Between a robot arm's wrist pitch joint and its roll servo sits one small member, made 200 times a year for classroom use. Taking the pitch axis and the middle plane as datum, it swings over a servo and plates that reach 15.7 mm to each side and 12.4 mm in radius; a horn drives it on one side, hub 7 mm across and a 1.5 mm arm starting at 18.2 mm, and a 3 mm steel journal from 15.7 to 19.7 mm supports it on the other. The roll servo points away from the axis: its 22.2 × 11.8 mm case starts at 21 mm, its tabs rest at 37 mm with holes 13.8 mm to each side, and its lead leaves the journal-side end at 25.5 mm with an 8 × 2.6 mm socket already fitted, while both servos can stall at 0.18 N m.

The yoke is a fork with two prongs, printed in PLA lying flat so that the layers run along both. The fork's cheeks are 4.3 mm thick and stand 0.5 mm clear of the plates. Its web lies from 15.5 to 19.5 mm, between the swinging radius and the roll servo.

The prongs are 23 mm apart and 4.9 mm thick, with blind pilots for the two tab screws. The journal-side prong has a slot of 8.6 × 4 mm, which passes the socket. Beside the slot it is hollowed to a 1 mm skin, so the servo slides in sideways with its lead.

That prong is the weak place. At stall each tab carries 180 ÷ 27.6 = 6.5 N, 17.5 mm above the slot's foot. On the remaining 4 × 4.9 mm that is about 9 MPa, without counting the skin. The roots have 1 mm blends, but the slot cuts through them and its own foot is a sharp corner. That can raise the 9 MPa two to three times, to about 27 MPa, against some 50 MPa for PLA along its layers. The prong tips are chamfered, since a round would overhang on the bed.

CAD program (build123d, mm):

```python
"""Wrist yoke."""

from math import acos, cos, degrees, radians, sin
from build123d import *

SERVO_LENGTH = 22.2
SERVO_SHOULDER = 22.6
TAB_UNDER = 16
TAB_TOP = 18.5
TAB_PITCH = 27.6
SPLINE_TOP = 29.5
SEAT_PLAY = 0.4  # a side, round the case where it isn't seated
HORN_HUB_D = 7
HORN_TIP_D = 4
HORN_REACH = 14
HORN_ARM = 1.5
HORN_TAPER = (HORN_HUB_D - HORN_TIP_D) / 2 / HORN_REACH  # of each flank
HORN_PLAY, HORN_GRIP = 0.15, 0.05  # a side: the seat's walls stand clear and only its crush ribs are tight, so the horn has no play and doesn't split the print
RIB_D, HUB_RIBS, ARM_RIB_X = 2, 3, 12  # crush ribs round the hub, and on both flanks of an arm, where they carry the torque
PILOT_D = 1.6
TAB_SCREW = 8
PILOT_DEPTH = TAB_SCREW - (TAB_TOP - TAB_UNDER) + 1
LEAD_IN = 0.4  # chamfer on seats and ends
PIVOT_BORE_D = 3.1
PIVOT_D = 2
PIVOT_GRIP = 2 * PIVOT_D
CHEEK_GAP = 0.5  # the horn holds the fork sideways
LINK_DEPTH = 12
END_R = 7.5
PLATE_IN, FORK_OUT = SERVO_SHOULDER / 2 + SEAT_PLAY, 20.5
PLATE_OUT = PLATE_IN + PIVOT_GRIP
FORK_IN = PLATE_OUT + CHEEK_GAP
FORK_WEB = 4
CORNER_R = 1
PITCH_SERVO_Y = SEAT_PLAY - PLATE_IN  # the servo's bottom
YOKE_FORK_TOP, PRONG_TOP, PRONG_OUT, YOKE_RECESS = 19.5, 37, 16.4, 15.5
SLOT_LENGTH, SLOT_WIDTH = 8.6, 4
SLOT_SKIN = 1  # all that is left of the prong beside its slot, on the side where the servo slides in
ON = (Align.CENTER, Align.CENTER, Align.MIN)
UNDER = (Align.CENTER, Align.CENTER, Align.MAX)
FROM_X = (Align.MIN, Align.CENTER)
FLIP = Rot(180, 0, 0)


def polar(radius, angle):
    return radius * cos(radians(angle)), radius * sin(radians(angle))


def across(y, z=0):
    """The plane square to a pitch axis at y: its x runs along the link, its normal toward the horn side."""
    return Plane((0, y, z), x_dir=(0, 0, 1), z_dir=(0, 1, 0))


def horn_outline(reach=HORN_REACH, play=0.0, arms=1):
    """A horn's tapered arm along +x, or the recess that takes it."""
    root = HORN_HUB_D / 2 + play
    tip, flank = root - HORN_TAPER * reach, degrees(acos(HORN_TAPER))
    (x0, y0), (x1, y1) = polar(root, flank), polar(tip, flank)
    with BuildSketch() as outline:
        Circle(root)
        with PolarLocations(0, arms):
            Polygon((x0, -y0), (reach + x1, -y1), (reach + x1, y1), (x0, y0), align=None)
        with PolarLocations(reach, arms):
            Circle(tip)
    return outline.sketch


def link_outline(length):
    """A plate along +x whose end is an arc about the axis at the origin."""
    with BuildSketch() as outline:
        Circle(END_R)
        Rectangle(2 * END_R, LINK_DEPTH, mode=Mode.INTERSECT)
        Rectangle(length, LINK_DEPTH, align=FROM_X)
    return outline.sketch


def crush_rib(height):
    """A round rib on z = 0, with a lead-in at its top."""
    with BuildPart() as rib:
        Cylinder(RIB_D / 2, height, align=ON)
        chamfer(rib.edges().group_by(Axis.Z)[-1], LEAD_IN)
    return rib.part


def horn_seat(depth, floor, reach, arms=1):
    """What is cut away for a horn: the recess with its lead-in above z = 0, the hub's hole below, both less their crush ribs."""
    stand_off = RIB_D / 2 - HORN_GRIP  # of a rib's centre, from the horn
    with BuildPart() as seat:
        extrude(horn_outline(reach, HORN_PLAY, arms), amount=depth - LEAD_IN)
        loft([Plane.XY.offset(depth - LEAD_IN + flare) * horn_outline(reach, flare + HORN_PLAY, arms) for flare in (0, LEAD_IN)], ruled=True)
        Cylinder(HORN_HUB_D / 2 + HORN_PLAY, floor, align=UNDER)
        with Locations((0, 0, -floor)), PolarLocations(HORN_HUB_D / 2 + stand_off, HUB_RIBS, 180):
            add(crush_rib(floor), mode=Mode.SUBTRACT)
        with PolarLocations(ARM_RIB_X, arms), GridLocations(0, 2 * (HORN_HUB_D / 2 - HORN_TAPER * ARM_RIB_X + stand_off), 1, 2):
            add(crush_rib(HORN_ARM + LEAD_IN), mode=Mode.SUBTRACT)
    return seat.part


def pivot_bore(length):
    """What is cut away for a pivot above z = 0: a plain bore with its lead-in."""
    bore, mouth = PIVOT_BORE_D / 2, LEAD_IN / 2
    with BuildPart() as cut:
        Cylinder(bore, length, align=ON)
        with Locations((0, 0, length)):
            Cone(bore, bore + mouth, mouth, align=UNDER)
    return cut.part


def fork(top, recess):
    """Two cheeks and their web: one takes the horn, the other turns on the pivot."""
    floor = PITCH_SERVO_Y + SPLINE_TOP
    with BuildPart() as part:
        extrude(across(0) * link_outline(top), amount=FORK_OUT, both=True)
        fillet(part.edges().filter_by(Axis.X).group_by(Axis.Z)[-1], CORNER_R)
        with Locations((0, 0, top - FORK_WEB)):
            Box(LINK_DEPTH, 2 * FORK_IN, top + END_R, align=UNDER, mode=Mode.SUBTRACT)
        chamfer(part.edges().filter_by(GeomType.CIRCLE).filter_by_position(Axis.Z, -END_R, 0), LEAD_IN)
        with Locations(across(floor)):
            add(horn_seat(FORK_OUT - floor, floor - FORK_IN, recess), mode=Mode.SUBTRACT)
        with Locations(across(-FORK_IN).location * FLIP):
            add(pivot_bore(FORK_OUT - FORK_IN), mode=Mode.SUBTRACT)
    return part.part


prong_in = SERVO_LENGTH / 2 + SEAT_PLAY
with BuildPart() as yoke:
    add(fork(YOKE_FORK_TOP, YOKE_RECESS))
    with BuildSketch(Plane.XY.offset(YOKE_FORK_TOP)):
        Rectangle(LINK_DEPTH, 2 * PRONG_OUT)
        Rectangle(LINK_DEPTH, 2 * prong_in, mode=Mode.SUBTRACT)
    extrude(amount=PRONG_TOP - YOKE_FORK_TOP)
    chamfer(yoke.edges().group_by(Axis.Z)[-1].filter_by(Axis.Y), CORNER_R)  # a round would overhang on the printer's bed
    chamfer(yoke.edges().group_by(Axis.Z)[-1].filter_by(Axis.X), LEAD_IN)
    roots = [(prong_in, YOKE_FORK_TOP), (PRONG_OUT, YOKE_FORK_TOP), (FORK_IN, YOKE_FORK_TOP - FORK_WEB)]
    fillet([yoke.edges().sort_by_distance((0, way * y, z))[0] for y, z in roots for way in (1, -1)], CORNER_R)
    with Locations(*[(0, way * TAB_PITCH / 2, PRONG_TOP) for way in (1, -1)]):
        Cylinder(PILOT_D / 2, PILOT_DEPTH, align=UNDER, mode=Mode.SUBTRACT)
    with BuildSketch(Plane.XY.offset(YOKE_FORK_TOP)):  # the roll servo's lead and socket pass here
        half, skin, face = SLOT_WIDTH / 2, SLOT_SKIN - PRONG_OUT, CORNER_R - prong_in
        Polygon((-half, -FORK_OUT), (half, -FORK_OUT), (half, skin), (LINK_DEPTH / 2, skin), (LINK_DEPTH / 2, face),
                (-half - LEAD_IN, face), (-half - LEAD_IN, -prong_in), (-half, -prong_in - LEAD_IN), align=None)
    extrude(amount=SLOT_LENGTH, mode=Mode.SUBTRACT)

result = yoke.part
```
